Connect a bought wheel to the axle end of a battery tug.

The datum is the axle's shoulder, 25 mm in diameter. From there outward the axle is 19.05 mm in diameter for 45 mm, with a 4.76 mm square key, 32 mm long. An M16 thread follows, with a nut and a 30 mm washer. The wheel's disc must sit 40 mm from the shoulder. It is 4 mm thick, has a 60.2 mm centre hole and takes three M10 studs on an 85 mm circle. The studs' knurls need 10.5 mm holes.

Peak torque is 74 N m a wheel, in both directions, and each wheel carries about 700 N. It works outdoors, in salt and rain, and the wheel must run true. Yearly need: 1,200.

Torque passes through a small key, so its pressure decides the material. At the axle's radius, 74 N m is 74 / 0.009525 = 7,770 N. The key bears on about 2.3 x 32 mm in the hub, which gives some 105 MPa, reversing. C45 takes that with a good margin.

The hub is turned from bar. Pilot, flange face and bore are cut in one chucking, so the wheel runs true to the axle. The keyway is then broached, the stud holes are reamed and the part is zinc plated.

A 40 mm neck, 30 mm long, leaves 8 mm of steel over the keyway. The 10 mm flange brings the wheel's face to 40 mm, and its 108 mm diameter gives the stud holes an edge. A 3 mm fillet eases the step from neck to flange. The 60 mm pilot is 6 mm long, so it passes the 4 mm disc. The total of 46 mm stands 1 mm past the axle's seat, so the nut clamps the hub.

CAD program (CadQuery, mm):

```python
"""Hub."""

import cadquery as cq

AXLE_D = 19.05
KEY_W = 4.76
HUB_D = 40
HUB_NECK = 30
HUB_FLANGE_D = 108
HUB_FLANGE = 10
PILOT_D = 60
PILOT_L = 6
HUB_L = HUB_NECK + HUB_FLANGE + PILOT_L
HUB_BORE, HUB_FILLET, KEYWAY = AXLE_D + 0.03, 3, (AXLE_D / 2 + KEY_W / 2 + 0.1, KEY_W + 0.04)
STUDS_A_WHEEL = 3
STUD_PCD = 85
STUD_SEAT = 10.5


def hub_profile():
    """(radius, z) of the outside, from the inner face to the outer."""
    face, neck, rim, pilot = HUB_NECK + HUB_FLANGE, HUB_D / 2, HUB_FLANGE_D / 2, PILOT_D / 2
    return [(neck - 1, 0), (neck, 1), (neck, HUB_NECK), (rim - 1, HUB_NECK), (rim, HUB_NECK + 1), (rim, face - 1), (rim - 1, face), (pilot, face), (pilot, HUB_L - 1), (pilot - 1, HUB_L)]


bore = HUB_BORE / 2
hub = (
    cq.Workplane("XZ")
    .polyline([(bore, 0.5), (bore + 0.5, 0), *hub_profile(), (bore + 0.5, HUB_L), (bore, HUB_L - 0.5)])
    .close()
    .revolve(360, (0, 0, 0), (0, 1, 0))
    .edges("%CIRCLE")
    .filter(lambda e: abs(e.radius() - HUB_D / 2) < 1e-4 and abs(e.Center().z - HUB_NECK) < 1e-4)
    .fillet(HUB_FILLET)
)
keyway = cq.Workplane("XY").rect(*KEYWAY, centered=(False, True)).extrude(HUB_L)
studs = (
    cq.Workplane("XY")
    .polarArray(STUD_PCD / 2, 0, 360, STUDS_A_WHEEL)
    .circle(STUD_SEAT / 2)
    .extrude(HUB_L)
)

result = hub.cut(keyway).cut(studs)
```
